Focus on this microscope is set to 2 microns, by a stage that runs on crossed rollers. This part holds the two fixed rails and ties them to the stand. x is back from the optical axis, y left, z up from the bench.

- Rails: 75 long (z = 76 to 151), 8.3 wide, 8 high. Backs at x = 113.5, outer edges at y = ±25. M4 threads in their backs at y = ±21.5, z = 88.5, 113.5 and 138.5. The left rail must be pushed inward to preload the rollers.
- Stand: two pads at x = 120, with M4 clearance holes at y = ±10, z = 100 and 168. Elsewhere its wall is at x = 121.
- The moving slide reaches x = 113 between the rails, and is 52 wide up to x = 105. It carries two rails of its own, from y = ±7 to ±15.3, whose backs reach x = 113.5.
- Room: y = ±32, z = 72 to 183.

Load: 20 N of stage 110 mm ahead of the rails and a 20 N hand 140 mm ahead, 5 N m together. 3,000 a year.

Both rails need straight, parallel seats along one direction, which suits a length of extruded channel. I saw 100 mm of 6063 profile, mill its back and the rail seats, and anodise it. Between the seats the floor lies 0.5 mm deeper, so the cutter touches only what matters, the slide passes 1 mm clear and the rails on it 0.5 mm. Without that step they would rub.

The right rail rests against its flange, at y = -25, and sets the direction. The left flange stands 0.3 mm off its rail. Three M3 set screws through it, one level with each rail screw, press that rail inward; 4.5 mm holes let its M4 screws follow. The flange is 4.7 mm thick, which gives the set screws nine turns.

The rail screws enter from behind. Their heads lie in counterbores 4.2 mm deep, because the stand's wall is only 1 mm away.

The guide runs 25 mm above the rails to reach the upper pad. With 68 mm between the rows of stand screws, 5 N m pulls a pair with 5000 / 68 = 74 N. That is little for M4 in 6 mm of aluminium.

CAD program (CadQuery, mm):

```python
"""Focus guide."""

import cadquery as cq

SIDES = (1, -1)
CLEAR = {2: 2.4, 2.5: 2.9, 3: 3.4, 4: 4.5, 5: 5.5}

GUIDE_BACK = 120
GUIDE_PADS = (100, 168)
GUIDE_HOLES = [(s * 10, z) for z in GUIDE_PADS for s in SIDES]
SLIDE_Z = (40, 163)
RAIL_X = (105.5, 113.5)
RAIL_Y = (7, 25)
RAIL_W = 8.3
RAIL_L = 75
RAIL_PITCH = 25
RAIL_HOLE = 3.5
RAIL_PLACES = (-RAIL_PITCH, 0, RAIL_PITCH)
MOVING_Z = SLIDE_Z[1] - RAIL_L / 2
FIXED_Z = MOVING_Z - 12
GUIDE_X, GUIDE_Y, GUIDE_Z, GUIDE_SINK, RELIEF = 106, 30, (FIXED_Z - RAIL_L / 2, 176), 4.2, 0.5
FIXED_RAIL_HOLES = [(s * (RAIL_Y[1] - RAIL_HOLE), FIXED_Z + z) for z in RAIL_PLACES for s in SIDES]
PRELOAD_HOLES = [(FIXED_Z + z, sum(RAIL_X) / 2) for z in RAIL_PLACES]


def guide_side(flange):
    return [
        (RAIL_X[1] + RELIEF, RAIL_Y[1] - RAIL_W),
        (RAIL_X[1], RAIL_Y[1] - RAIL_W),
        (RAIL_X[1], flange),
        (GUIDE_X, flange),
        (GUIDE_X, GUIDE_Y),
        (GUIDE_BACK, GUIDE_Y),
    ]


GUIDE_SECTION = [*guide_side(RAIL_Y[1] + 0.3), *((x, -y) for x, y in reversed(guide_side(RAIL_Y[1])))]
COUNTERBORE = 8

back = cq.Workplane("YZ", origin=(GUIDE_BACK, 0, 0))
side = cq.Workplane("ZX", origin=(0, GUIDE_Y, 0))

guide = (
    cq.Workplane("XY", origin=(0, 0, GUIDE_Z[0]))
    .polyline(GUIDE_SECTION)
    .close()
    .extrude(GUIDE_Z[1] - GUIDE_Z[0])
    .copyWorkplane(back)
    .pushPoints(FIXED_RAIL_HOLES)
    .cboreHole(CLEAR[4], COUNTERBORE, GUIDE_SINK)
    .copyWorkplane(side)
    .pushPoints(PRELOAD_HOLES)
    .hole(3, GUIDE_Y - RAIL_Y[1])
    .copyWorkplane(back)
    .pushPoints(GUIDE_HOLES)
    .hole(4)
)

result = guide
```
